Behind five upright 254 nm tubes in a lamp tower, this part must throw their rearward light out into the room. Take the tower's axis as datum. The tubes are 26 mm across, on a 138 mm radius at 0, 38 and 76 degrees each side of front. The part mounts against two upright lips whose front faces lie in the plane of the axis, 137 to 165 mm out, with M4 threads 150 mm out at heights of 64, 464 and 864 mm. End plates stand 928 mm apart. At each end a lamp ring leaves a 106 mm radius free and stops 6 mm ahead of the lips. Two 12.7 mm rods stand inside, 72 mm ahead of the axis and 28 mm each side. It bears only its own weight and wiping. Order 20 a year.

A flat sheet would send much of the light straight back into the tubes. A round front spreads it sideways, so I roll a half cylinder of 94 mm radius and bend a flat wing at each edge for the screws.

The sheet is polished aluminium 1050, 0.76 mm thick, which reflects 254 nm and doesn't age in it. It carries nothing, so the curve alone makes it stiff enough. It is cut with its film on, the wings are bent first, and the middle is rolled last.

The cylinder's centre sits 8 mm ahead of the axis. Its front then reaches 102 mm, 4 mm inside the lamp rings and 23 mm behind the middle tube, while the rods keep 17 mm of air inside. The wings end 162 mm out, 3 mm short of the lips' outer edge. I leave 1 mm at top and bottom, so it drops between the end plates. Six 4.5 mm holes take the screws.

The model, in OpenSCAD:

```openscad
/* Reflector. */

$fn = 96;

T_MIRROR = 0.76;
T_PLATE = 6.35;
CLEAR_M4 = 4.5;                    // ISO 273 medium
SIDES = [-1, 1];
TOWER_R = 165;
T8_L = 894.6;
HOLDER_H = 10;
HOLDER_SET = HOLDER_H + 0.5;       // from a holder's seat to the tube's cap, with end play
SPINE_H = T8_L + 2 * (HOLDER_SET + T_PLATE);
MIRROR_R = 94;
MIRROR_Y = -8;
MIRROR_SCREW_X = 150;
MIRROR_SCREWS = [for (s = SIDES, k = [-1, 0, 1]) [s * MIRROR_SCREW_X, SPINE_H / 2 + k * 400]];
BEND_R = 1.5;                      // inside radius where the wings fold out

r = MIRROR_R;
t = T_MIRROR;
edge = TOWER_R - 3;

function arc(centre, radius, from, to, steps) =
    [for (i = [0:steps])
        let (a = from + (to - from) * i / steps)
        centre + radius * [cos(a), sin(a)]];

// One face of the bent sheet, from wing to wing, at a depth d into the metal from its convex side.
function face(d) = concat(
    [[-edge, d - t]],
    arc([-r - BEND_R, -t - BEND_R], BEND_R + d, 90, 0, 24),
    arc([0, MIRROR_Y], r - d, 180, 360, 180),
    arc([r + BEND_R, -t - BEND_R], BEND_R + d, 180, 90, 24),
    [[edge, d - t]]
);

function reversed(points) = [for (i = [len(points) - 1:-1:0]) points[i]];

// Holes along y through what lies within reach of the XZ plane.
module holes(points, d, reach = 12) {
    for (p = points)
        translate([p[0], 0, p[1]])
            rotate([90, 0, 0])
                cylinder(d = d, h = 2 * reach, center = true);
}

module reflector() {
    difference() {
        translate([0, 0, 1])
            linear_extrude(height = SPINE_H - 2)
                polygon(concat(face(0), reversed(face(t))));
        holes(MIRROR_SCREWS, CLEAR_M4, 3);
    }
}

reflector();
```
